- Body of a powered arm joint. It holds gear and motor on axis z and carries the next joint on a side face. Origin: where the side face's axis x crosses z.
- Gear: 115 mm across, back face at z = -28. Motor flange: 120 mm across, seated at z = -20. Both have 89.96 mm pilots; twelve M6 screws on a 102 mm circle join them.
- Below, screw heads on a turning flange sweep up to z = -78.4. A sealing strip needs a 147 mm land, 1.5 mm wide, above them. With the cover off, a 3 mm rod through the web, at radius 65.5 and 240° from x, pins this flange at a known angle.
- Side face at x = 87: flange 149 mm across, spigot 119.9 x 7 mm, ten M6 on a 133 mm circle, 30° apart with none at top and bottom, entering 9.4 mm. An M3 set screw through the rim, 3.5 mm behind the face and 105° from the top toward -y, enters the spigot and clocks it.
- Cover: six M3 screws at radius 65. The circuit board at z = 44.5 must be reachable from the side opposite the face.
- Torque: 330 N·m about either axis.
- Oil mist and splashes; 100 a year.

A T-shaped hollow with a web across it suits a sand casting in A356 on one core; 100 a year doesn't justify a die. The walls are 5 mm, which is a casting thickness: 330 N·m puts only about 2 MPa of shear in them.

The web is cast 11 mm thick and milled to 8 between gear and motor, so one set of screws clamps all three. The side port thickens to a 14.5 mm rim, 18 mm deep, which takes the M6 threads and their drill points. An 11 mm blend joins port and barrel.

The cover's seat slopes 17°. Above the port it rises to z = 79, clear of the port's barrel at 74.5. On the far side it falls to z = 34, so the board stands open above the edge. The lower end stops at z = -77.8, 0.6 mm above the sweeping screw heads.

The model, in build123d:

```python
"""Large housing."""

import math
from collections import defaultdict
from dataclasses import dataclass
from functools import cache
from build123d import *

RING_ANGLES = (30, 60, 90, 120, 150, 210, 240, 270, 300, 330)  # ten screws at each connection, five a side
ALIGN_ANGLE, ALIGN_DEPTH = 105, 3.5  # the alignment screw clocks each connection
SOCKET = 9
LEAD_IN = 0.5
SEAT_DEPTH = 1.5
REBATE = 1.5
SLIDE_RING = 0.5
BAND = 0.5
MASTER_PIN = 3
CAP_SINK = 7
CUP_END = 8.5
BRAKE_ANGLE = 240
LEG = 13
SINK_THICK = 2.5
SINK_BOSS = 3
BOARD = 1.6


@dataclass(frozen=True)
class Rear:
    """What sits behind the motor: shaft end, brake, encoders and board."""
    name: str
    bearing: tuple  # bore, outside; sealed on both sides, so the front one keeps the grease from the gap round the axle
    axle: tuple  # bore, outside
    shaft_bore: float
    star: float  # radius over the arms
    posts: float  # radius of the board's screws
    sink: float  # radius of the heat sink plate
    board: float  # radius
    notch: float  # radius at which wires pass the board
    plugs: float  # radius of the plugs
    spring: tuple  # the brake's disc spring: outside, fitted height
    circlip: tuple  # DIN 471: groove, width, lugs, gap
    bridge: float  # radius of the power transistors
    pad: tuple  # their thermal pad

    tail = property(lambda r: r.bearing[0])  # shaft diameter under star and encoder ring
    journal = property(lambda r: r.axle[1] - 1)  # both ends of the axle
    ring_seat = property(lambda r: r.journal - 1)
    motor_track = property(lambda r: r.star - 1.5)
    small_plugs = property(lambda r: r.board - 8)
    land = property(lambda r: r.tail + 5)  # shaft diameter under the seal's lip
    output_track = property(lambda r: r.journal / 2 + 5)


ARM_REAR = Rear("Arm", (25, 37), (13, 18), 19.5, 20, 31, 38, 45, 40, 33, (34, 0.9), (23.9, 3, 4.4, 4.2), 24, (9, 40))


@dataclass(frozen=True)
class Size:
    """One size of joint. z is its axis, with the output below and the cap above; the side port lies along +x."""
    name: str
    r: float  # housing
    wall: float
    out: float  # from the port's axis to the output's mating face
    port: float  # from the axis to the port's face
    blend: float
    rim: float  # height of the slanted cap seat on the axis
    slant: float
    top: float
    crown: float  # how far the cap draws in
    cap_screws: tuple  # radius, angles
    flange: tuple  # thickness at the rim and at the hub
    gap: float  # room for the ring screws' heads and washers, and for an open spanner; the band covers it
    ring: tuple  # thread, length, circle, keyhole diameter, twist
    pilot: float  # the port's bore
    gear: tuple  # frame size, outside, length, output face, output bore
    output_screws: tuple  # thread, length, circle, count; with the gear's, class 12.9: their friction holds three times the peak torque
    gear_screws: tuple
    web: tuple  # thickness, bore
    motor: tuple  # outside, stack, over the windings, air gap, rotor bore
    carrier_press: float  # the seal carrier's rim over its seat in the gear: H7/s6, which stays tight in the cold
    rear: Rear
    clutch: tuple  # the disc spring's thickness, free height and force, on the flat of its curve; at friction 0.15 to 0.35 the star slips above the peak torque and below the gear's momentary limit
    torque: tuple  # rated: the motor's lasting torque at 75 % efficiency, within the gear's mean limit; peak: the controller's limit
    limits: tuple  # N m: the motor's lasting torque, the gear's mean and momentary limits
    leads: tuple  # wire size, pitch, amps at the rated torque
    grams: tuple  # gear case, gear output, wave generator, stator, rotor

    mouth = property(lambda j: j.flange[0] + j.gap - j.out)
    gear_face = property(lambda j: j.flange[1] - j.out)
    gear_back = property(lambda j: j.gear_face + j.gear[2])
    web_top = property(lambda j: j.gear_back + j.web[0])
    cup_flange = property(lambda j: j.web_top + j.gear_screws[0] + 1)
    cup_r = property(lambda j: j.cap_screws[0] - 5)  # the motor cup's flange passes between the cap's lands
    pitch_r = property(lambda j: round(j.gear[0] * 1.27))
    cam = property(lambda j: (j.gear_face + 2 * j.output_screws[0] + 3, j.gear_face + 2 * j.output_screws[0] + 3 + j.gear[0] // 2))
    stack = property(lambda j: j.gear_back + 1 + (j.motor[2] - j.motor[1]) / 2)
    winding_top = property(lambda j: j.gear_back + 1 + j.motor[2])
    rear_bearing = property(lambda j: j.winding_top + 1.5)
    deck = property(lambda j: j.rear_bearing + CUP_END)
    board = property(lambda j: j.deck + LEG + SINK_THICK + SINK_BOSS)
    axle_end = property(lambda j: j.board + BOARD + 7.5)
    ring_depth = property(lambda j: j.ring[1] - j.flange[0] + 1.5)


LARGE = Size("Large", r=74.5, wall=5, out=89, port=87, blend=11, rim=56.5, slant=17, top=87, crown=12, cap_screws=(65, (30, 90, 150, 210, 270, 330)),
             flange=(5, 9), gap=6.2, ring=(6, 16, 133, 12, 9), pilot=120, gear=(32, 115, 52, 94, 46), output_screws=(6, 20, 76, 12), gear_screws=(6, 25, 102, 12),
             web=(8, 90), motor=(85, 33, 43, 63, 51), carrier_press=0.09, rear=ARM_REAR, clutch=(0.7, 1.83, 760), torque=(260, 330), limits=(3.45, 281, 841),
             leads=("AWG16", 3, 14.5), grams=(1420, 980, 420, 665, 262))
PITCH = {2.5: 0.45, 3: 0.5, 4: 0.7, 5: 0.8, 6: 1, 8: 1.25, 12: 1, 20: 1.5, 22: 1}
CLEARANCE = {2.5: 2.9, 3: 3.4, 4: 4.5, 5: 5.5, 6: 6.6, 8: 9}
LENGTHS = (16, 20, 25, 30, 35, 40, 45, 50)
UP, DOWN = (Align.CENTER, Align.CENTER, Align.MIN), (Align.CENTER, Align.CENTER, Align.MAX)
X = Vector(1, 0, 0)
Z = Vector(0, 0, 1)


def polar(r, angle, z=0):
    return Vector(r * math.cos(math.radians(angle)), r * math.sin(math.radians(angle)), z)


def circle_of(d, count, z=0, start=0):
    return [polar(d / 2, start + 360 * k / count, z) for k in range(count)]


def facing(at, z, x=None):
    return Location(Plane(origin=at, z_dir=z, x_dir=x))


def point(frame, *at):
    return (frame * Pos(Vector(*at))).position


def way(frame, *along):
    return point(frame, *along) - frame.position


def broken(points):
    """An outline in which each corner (a, b, c) has a chamfer c."""
    out = []
    for before, here, after in zip(points[-1:] + points[:-1], points, points[1:] + points[:1]):
        if len(here) == 2:
            out.append(here)
            continue
        for other in (before, after):
            share = here[2] / math.dist(here[:2], other[:2])
            out.append((here[0] + (other[0] - here[0]) * share, here[1] + (other[1] - here[1]) * share))
    return out


def outline(points, plane=Plane.XY, radius=0):
    points = broken(list(points))
    if sum(a[0] * b[1] - a[1] * b[0] for a, b in zip(points, points[1:] + points[:1])) < 0:
        points.reverse()
    with BuildSketch(plane) as sketch:
        Polygon(*points, align=None)
        if radius:
            fillet(sketch.vertices(), radius)
    return sketch.sketch


def turn(profile, mode=Mode.ADD):
    """Revolves (radius, z) about z."""
    revolve(outline(profile, Plane.XZ), Axis.Z, mode=mode)


def rod(d, z0, z1, frame=Location(), mode=Mode.ADD):
    with Locations(frame * Pos(0, 0, (z0 + z1) / 2)):
        Cylinder(d / 2, abs(z1 - z0), mode=mode)


@dataclass
class Bore:
    """A hole from `at` along `into`. kind: drill, ream, tap (through), blind (tapped to depth) or flat (a counterbore)."""
    at: Vector
    into: Vector
    d: float
    depth: float
    kind: str = "drill"
    sink: float = 0
    fine: float = 0  # a thread's pitch, if not the usual one

    pitch = property(lambda h: h.fine or PITCH[h.d])
    core_depth = property(lambda h: h.depth + 2.5 * h.pitch)
    seat = property(lambda h: facing(h.at, -h.into))
    floor = property(lambda h: facing(h.at + h.into * h.depth, -h.into))


def bores(places, into, *size, **more):
    return [Bore(Vector(at), into, *size, **more) for at in places]


def drill(holes):
    alike = defaultdict(list)
    for h in holes:
        alike[h.d, h.depth, h.kind, h.sink].append(h)
    for (d, depth, kind, sink), some in alike.items():
        with Locations(*[h.seat for h in some]):
            Cylinder(d / 2, depth, align=DOWN, mode=Mode.SUBTRACT)
            if kind == "blind":
                Cylinder((d - PITCH[d]) / 2, some[0].core_depth, align=DOWN, mode=Mode.SUBTRACT)
            if sink:
                Cone(0, sink / 2, sink / 2, align=DOWN, mode=Mode.SUBTRACT)


@cache
def plain_ring(bore, outside, z0, z1):
    with BuildPart() as ring:
        turn([(bore / 2, z0), (outside / 2, z0), (outside / 2, z1), (bore / 2, z1)])
    return ring.part


def port_face(distance):
    return facing((distance, 0, 0), X, Z)


def port_holes(j, face=Location(), outside=None):
    """Ten tapped holes in a port's face, and the alignment screw's through its rim."""
    outside = outside or j.r + 1
    ring = bores([point(face, polar(j.ring[2] / 2, a)) for a in RING_ANGLES], way(face, -Z), j.ring[0], j.ring_depth, "blind")
    return ring + [Bore(point(face, polar(outside, ALIGN_ANGLE, -ALIGN_DEPTH)), way(face, polar(-1, ALIGN_ANGLE)), 3, outside - j.pilot / 2 + 0.5, "tap")]


def port_socket(j):
    with BuildPart() as socket:
        turn([(0, -SOCKET), (j.pilot / 2, -SOCKET), (j.pilot / 2, -LEAD_IN), (j.pilot / 2 + 2 * LEAD_IN, LEAD_IN), (0, LEAD_IN)])
    return socket.part


def cap_seat(j, lift=0):
    return Pos(0, 0, j.rim) * Rot(0, -j.slant, 0) * Pos(0, 0, lift)


def cap_fixings(j):
    """Each cap screw's land in the housing, and its length."""
    fixings = []
    for angle in j.cap_screws[1]:
        at = polar(j.cap_screws[0], angle)
        below = j.rim + (at.X - 4) * math.tan(math.radians(j.slant)) - 0.3
        length = next(n for n in LENGTHS if j.top - CAP_SINK - n + 5 < below)
        fixings.append((at + Z * (j.top - CAP_SINK - length + 5), length))
    return fixings


def rim_length(j):
    return math.ceil(j.ring_depth + 2.5 * PITCH[j.ring[0]] + 3)


@cache
def housing_skin(j):
    """Barrel and side port with the blend between them, longer than the housing at all three ends."""
    with BuildPart() as skin:
        Cylinder(j.r, 4 * j.r, rotation=(0, 0, 180))
        with Locations(facing((0, 0, 0), X, Z)):
            Cone(j.r - 2, j.r + 2, 2 * j.port, align=UP)
        fillet([e for e in skin.edges() if e.geom_type not in (GeomType.LINE, GeomType.CIRCLE)], j.blend)
    return skin.part


def housing_room(j):
    """The cored hollow, before the web's seats and bore are milled."""
    inner = j.r - j.wall
    with BuildPart() as room:
        Cylinder(inner, 4 * j.r, rotation=(0, 0, 180))
        add(plain_ring(j.web[1] - 2 * SEAT_DEPTH, 2 * j.r, j.gear_back - SEAT_DEPTH, j.web_top + SEAT_DEPTH), mode=Mode.SUBTRACT)
        fillet([e for e in room.edges().filter_by(GeomType.CIRCLE) if e.radius > inner - 1 and abs(e.center().Z) < j.r], 2)
        rod(2 * inner - 4, -j.port, -rim_length(j), port_face(j.port))
        rod(j.pilot - 4, -j.port / 2, j.r, port_face(j.port))
        with BuildSketch(Plane.XY.offset(j.gear_back - SEAT_DEPTH)):
            with Locations((j.port - rim_length(j) + 3, 0)):
                Rectangle(3 * j.r, 3 * j.r, align=(Align.MAX, Align.CENTER))
            Circle(j.web[1] / 2 - SEAT_DEPTH, mode=Mode.SUBTRACT)
        extrude(amount=j.web[0] + 2 * SEAT_DEPTH, mode=Mode.SUBTRACT)
        for (land, _), angle in zip(cap_fixings(j), j.cap_screws[1]):
            with BuildSketch(Plane.XY.offset(land.Z - 11)):
                with Locations(polar(j.cap_screws[0] + 10, angle)):
                    SlotCenterToCenter(20, 8.4, rotation=angle)
            extrude(amount=22, mode=Mode.SUBTRACT)
    return room.part


def web_holes(j):
    thread, _, circle, count = j.gear_screws
    return bores(circle_of(circle, count, j.gear_back, 180 / count), Z, CLEARANCE[thread], j.web[0])


def master_holes(j, angles, z, depth):
    return bores([polar(j.r - j.wall - 4, a, z) for a in angles], Z, MASTER_PIN, depth, "ream")


def web_master_hole(j):
    return master_holes(j, [BRAKE_ANGLE], j.gear_back - SEAT_DEPTH, j.web[0] + 2 * SEAT_DEPTH + 1)


def land_holes(j):
    lands = [land for land, _ in cap_fixings(j)]
    return bores([land + Z * 16 for land in lands], -Z, 9, 16, "flat") + bores(lands, -Z, 3, 6.5, "blind")


j = LARGE

with BuildPart() as housing:
    add(housing_skin(j))
    split(bisect_by=Plane(cap_seat(j)), keep=Keep.BOTTOM)
    split(bisect_by=Plane.YZ.offset(j.port), keep=Keep.BOTTOM)
    split(bisect_by=Plane.XY.offset(j.mouth), keep=Keep.TOP)
    add(housing_room(j), mode=Mode.SUBTRACT)
    gear, cup, bore, low, high = j.gear[1] / 2 + 0.5, j.cup_r + 0.5, j.web[1] / 2, j.gear_back, j.web_top
    turn([(0, low - 2), (gear, low - 2), (gear, low), (bore, low, LEAD_IN), (bore, high, LEAD_IN), (cup, high), (cup, high + 2), (0, high + 2)], Mode.SUBTRACT)
    add(plain_ring(2 * (j.r - BAND - SLIDE_RING), 4 * j.r, j.mouth - 1, j.mouth + REBATE), mode=Mode.SUBTRACT)
    add(port_face(j.port) * port_socket(j), mode=Mode.SUBTRACT)
    drill(web_holes(j) + web_master_hole(j) + land_holes(j) + port_holes(j, port_face(j.port)))

result = housing.part
```
